- Closes the round service opening of a robot arm's joint, over its circuit board.
- Mating bore: 74 mm, in a cast aluminium rim 80 mm across; its mouth has a 0.5 mm chamfer.
- A groove runs round the bore from 8 to 11 mm below the rim, 0.8 mm deep.
- Inside, cables and a plastic clamp rise up to 8.5 mm above the rim, within 32 mm of the axis.
- It must come off for service with a flat blade and go back by hand, many times.
- Loads: knocks and wiping only.
- Massage oil and disinfectant reach the outside; clients lie close by, so no sharp edges.
- 600 needed a year.

With no thread or screw hole in the rim, the groove has to hold the cap. At 600 a year a mould pays, and it gives snap tabs and finished surface in one shot. PC-ABS is tough enough for tabs that are bent again and again, if their roots are rounded.

Four tabs, 12 mm wide, stand in windows of a short spigot. Each barb projects 0.55 mm from a spigot with 0.15 mm of play, so a tab bends 0.4 mm on the way in, about 1.3 % strain at its root. The barb leads in at 16° and lets go over a 45° slope when a blade lifts the rim.

The dome lies on the rim, and with a plain edge no blade would get under it. So its lower edge has a notch over one tab, 8 mm wide, 1.2 mm high and 2 mm deep, with a flared mouth that leaves no sharp edge. That still leaves 0.5 mm of closed seat outside the bore's chamfer. At the elbow the casting stands about 3 mm above the rim on the forearm's side, so there the cap goes on with its notch turned clear of it. With sharp corners at their roots the tabs would crack in repeated use: the roots have a 0.4 mm radius on the outside and at both sides, which the chamfer clears.

The dome is 80 mm across, flush with the rim, and 14 mm high. Under a 3 mm roof that leaves 11 mm for the cables. Its edge is rounded by 11 mm. Inside and outside have slight draft for the mould.

The part in CadQuery (millimetres):

```python
"""Joint cap."""

import math
import cadquery as cq

CAP_R = 40
JOINT_CAP = (CAP_R, 14, 11)
CAP_BORE = 74
SNAP_AT = 8
SNAP_GROOVE = 3
SNAP_TAB, SNAP_SLIT, SNAP_WALL, SNAP_BARB, SNAP_PLAY = 12, 1.5, 1.3, 0.55, 0.15
SNAP_ROOT = 0.4  # radius where a tab meets the dome
BLADE_NOTCH, NOTCH_BREAK = (8, 1.2, 2), 0.5  # width, height and depth; its mouth flares from this far inside the dome's edge


def turned(points):
    """A body of revolution about z, from an outline of radius and z."""
    return cq.Workplane("XZ").polyline(points).close().revolve(360, (0, 0, 0), (0, 1, 0))


SNAP_TIP = 0.3 - SNAP_AT - SNAP_GROOVE


def barbed(r):
    """A tab's outside from root to tip: it leads in at 16 degrees, and a blade under the rim prises it out over 45."""
    return [(r, 0), (r, -SNAP_AT), (r + SNAP_BARB, -SNAP_AT - SNAP_BARB), (r + SNAP_BARB, -SNAP_AT - 0.8), (r, SNAP_TIP)]


def snap_skirt():
    """A short spigot with four barbed tabs that stand in windows of it."""
    r, tip = CAP_BORE / 2 - SNAP_PLAY, SNAP_TIP
    tab = turned([*barbed(r), (r - SNAP_WALL, tip), (r - SNAP_WALL - 0.25, 0)]).intersect(
        cq.Workplane(origin=(-CAP_BORE / 2, 0, 0)).box(CAP_BORE, SNAP_TAB, CAP_BORE)
    )
    windows = (
        cq.Workplane("XY", origin=(0, 0, tip))
        .polarArray(r, 0, 360, 4)
        .box(14, SNAP_TAB + 2 * SNAP_SLIT, -tip, centered=(True, True, False))
    )
    skirt = turned([(0, 0), (r, 0), (r - 0.2, tip), (0, tip)]).edges("<Z").chamfer(0.4).cut(windows)
    for k in range(4):
        skirt = skirt.union(tab.rotate((0, 0, 0), (0, 0, 1), 90 * k))
    return skirt


def cap_room(height, corner, low):
    r = CAP_BORE / 2 - SNAP_PLAY - SNAP_WALL - 0.2
    room = turned([(0, low), (r - low / 50, low), (r - (height - 3) / 50, height - 3), (0, height - 3)])
    return room.edges(">Z").fillet(corner - 5)


def is_tab_root(edge):
    """Whether a tab's outside or side meets the dome in this line."""
    at = edge.positionAt(0.5)
    return abs(at.z) < 0.01 and min(abs(at.x), abs(at.y)) < SNAP_TAB / 2 + 0.1 and math.hypot(at.x, at.y) < CAP_BORE / 2


def blade_notch(radius):
    """Lets a flat blade under the dome, over the tab on +y, where no casting stands in its way. Its mouth flares, so that no edge is sharp."""
    width, height, depth = BLADE_NOTCH
    half, floor, bend, front = width / 2, radius - depth, radius - NOTCH_BREAK, radius + 1
    flare = front - bend
    side = (
        cq.Workplane("YZ")
        .polyline([(0, -height), (front, -height), (front, height + flare), (bend, height), (0, height)])
        .close()
        .extrude(width, both=True)
    )
    return (
        cq.Workplane("XY")
        .polyline([(-half, floor), (half, floor), (half, bend), (half + flare, front), (-half - flare, front), (-half, bend)])
        .close()
        .extrude(height + flare, both=True)
        .intersect(side)
    )


def make_cap(radius, height, corner):
    return (
        turned([(0, height), (radius - height / 40, height), (radius, 0), (0, 0)])
        .edges(">Z")
        .fillet(corner)
        .union(snap_skirt())
        .cut(cap_room(height, corner, -SNAP_AT - SNAP_GROOVE))
        .edges()
        .filter(is_tab_root)
        .fillet(SNAP_ROOT)
        .cut(blade_notch(radius))
    )


result = make_cap(*JOINT_CAP)
```
